A toothed belt is driven from a servo motor through this pulley, held by a taper bush and without a key. Heights are from the motor's mounting face.

- Belt: S3M, 15 mm wide, 120 mm per turn, centre at 19.3 mm.
- Shaft: 14 h6. The motor's pilot rises to 3 mm.
- Bush: slit cone, taper 1:8 on diameter, 17 mm across at 27.6 mm and 13 mm long below that. Above it comes a flange 28.6 across and 4 high, then 30 across.
- Six M4 screws on a 23 mm circle pull the bush in; their tips reach 18.6 mm. The cone presses with about 70 MPa. Leave 0.8 mm under the flange for draw. To free the bush, two of the screws go into M4 threads in its flange, on the same circle midway between screw holes, and press on the pulley.
- Two steel side discs, bore 33.1 and 1 mm thick, must be held for good at the ends of the teeth.
- 2.9 N m peak, 245 N radially.
- Our tooth cutters are involute only.
- 20,000 a year, each removable on site.

The cone's 70 MPa makes about 105 MPa of hoop stress in the body, and the tapped holes come within about 1 mm of the cone. That calls for steel, so I take C45, turned, hobbed and nickel plated.

Forty teeth at 3 mm pitch give an outside diameter of 37.44 mm. They are 16 mm long, which leaves the belt 0.5 mm on each side. The drawn groove follows the belt's arcs; our involute hob only comes close to it, which a belt test must clear.

The cone opens into a recess 28.8 mm across and 4 mm deep. It takes the bush's flange, so the screws start lower and grip over 8 mm. Below the cone, a 14.02 mm bore guides the pulley on the shaft.

At each end of the teeth a 33 mm shoulder carries a side disc. A thin lip is staked out to 33.8 mm over the disc and holds it without screws.

The part in CadQuery (millimetres):

```python
"""Pulley, as staked over both side discs. z = 0 is its lower face, 9.1 mm above the motor's mounting face."""

from math import cos, pi, radians, sin, tan
import cadquery as cq

DRAFT = 1
LEAD_IN = 0.3
SLIP = 0.02  # play of the bore on the shaft
PITCH = {2: 0.4, 2.5: 0.45, 3: 0.5, 4: 0.7}
SHAFT_D = 14
TEETH, BELT_PITCH, PITCH_LINE, GROOVE_DEPTH = 40, 3, 0.38, 1.11
PULLEY_D = round(TEETH * BELT_PITCH / pi - 2 * PITCH_LINE, 2)
GROOVE_W, FLANK_R, TIP_R, GROOVE_R = 1.95, 1.98, 0.28, 0.15  # S3M groove: its arc flanks are centred on the pitch line
TEETH_L = 16
PULLEY_HUB_D, LOWER_HUB, UPPER_HUB = 30.5, 2.2, 3.5
PULLEY_L = LOWER_HUB + TEETH_L + UPPER_HUB
SHOULDER_D, STAKE_D, STAKE_H = 33, 33.8, 0.4
RIM_T = 1
BUSH_GAP = 0.8
BUSH_SCREWS = 6
BUSH_PCD = 23
BUSH_STEP = 4
HUB_RECESS_D = 28.8
TAPER_D, TAPER_L, TAPER, TAPER_ROOM = 17, 13, 1 / 8, 1.2  # tolerances take up 0.6 of the gap at most
PULLEY_THREAD = 9.8


def polar(radius, angle):
    return radius * cos(radians(angle)), radius * sin(radians(angle))


def lean(height, angle=DRAFT):
    return height * tan(radians(angle))


BUSH_HOLES = [polar(BUSH_PCD / 2, 30 + 360 / BUSH_SCREWS * k) for k in range(BUSH_SCREWS)]


def revolved(points):
    """A profile of (radius, height) points, revolved about z."""
    return cq.Workplane("XZ").polyline(points).close().revolve(360, (0, 0, 0), (0, 1, 0))


def blind_thread(d, depth):
    """The tool for a blind tapped hole that goes down from z = 0: thread, three more pitches of tap drill, drill point."""
    core, drilled = (d - PITCH[d]) / 2, depth + 3 * PITCH[d]
    return revolved([(0, 0), (d / 2, 0), (d / 2, -depth), (core, -depth), (core, -drilled), (0, -drilled - lean(core, 20))])


TAPER_MOUTH = TAPER_D - BUSH_GAP * TAPER
TAPER_DEPTH = BUSH_STEP + TAPER_L - BUSH_GAP + TAPER_ROOM  # from the pulley's upper face
TAPER_FOOT = TAPER_MOUTH - (TAPER_DEPTH - BUSH_STEP) * TAPER
PULLEY_BORE = SHAFT_D + SLIP


def pulley_teeth():
    tip, root = PULLEY_D / 2, PULLEY_D / 2 - GROOVE_DEPTH
    groove = (
        cq.Sketch()
        .push([(tip + PITCH_LINE, FLANK_R - GROOVE_W / 2)])
        .circle(FLANK_R)
        .reset()
        .push([(tip + PITCH_LINE, GROOVE_W / 2 - FLANK_R)])
        .circle(FLANK_R, mode="i")
        .reset()
        .circle(root, mode="s")
        .clean()
        .reset()
        .vertices("<X")
        .fillet(GROOVE_R)
        .reset()
    )
    return (
        cq.Sketch()
        .circle(tip)
        .parray(0, 0, 360, TEETH)
        .face(groove, mode="s")
        .reset()
        .vertices()
        .filter(lambda v: v.Center().Length > tip - 0.01)
        .fillet(TIP_R)
        .reset()
    )


def disc(radius, height, z):
    return cq.Workplane(origin=(0, 0, z)).circle(radius).extrude(height)


hub, shoulder, lip = PULLEY_HUB_D / 2, SHOULDER_D / 2, STAKE_D / 2
low, high, floor = LOWER_HUB, LOWER_HUB + TEETH_L, PULLEY_L - BUSH_STEP
bore, recess, step = PULLEY_BORE / 2, HUB_RECESS_D / 2, PULLEY_L - TAPER_DEPTH

pulley = (
    disc(hub, PULLEY_L, 0)
    .edges("%CIRCLE")
    .chamfer(LEAD_IN)
    .union(disc(shoulder, TEETH_L + 2 * RIM_T, low - RIM_T))
    .union(disc(lip, STAKE_H, low - RIM_T - STAKE_H))
    .union(disc(lip, STAKE_H, high + RIM_T))
    .union(cq.Workplane(origin=(0, 0, low)).placeSketch(pulley_teeth()).extrude(TEETH_L))
    .cut(revolved([(0, 0), (bore + LEAD_IN, 0), (bore, LEAD_IN), (bore, step), (TAPER_FOOT / 2, step), (TAPER_MOUTH / 2, floor), (recess, floor),
                   (recess, PULLEY_L), (0, PULLEY_L)]))
)

thread = blind_thread(4, PULLEY_THREAD)
for x, y in BUSH_HOLES:
    pulley = pulley.cut(thread.translate((x, y, floor)))

result = pulley
```
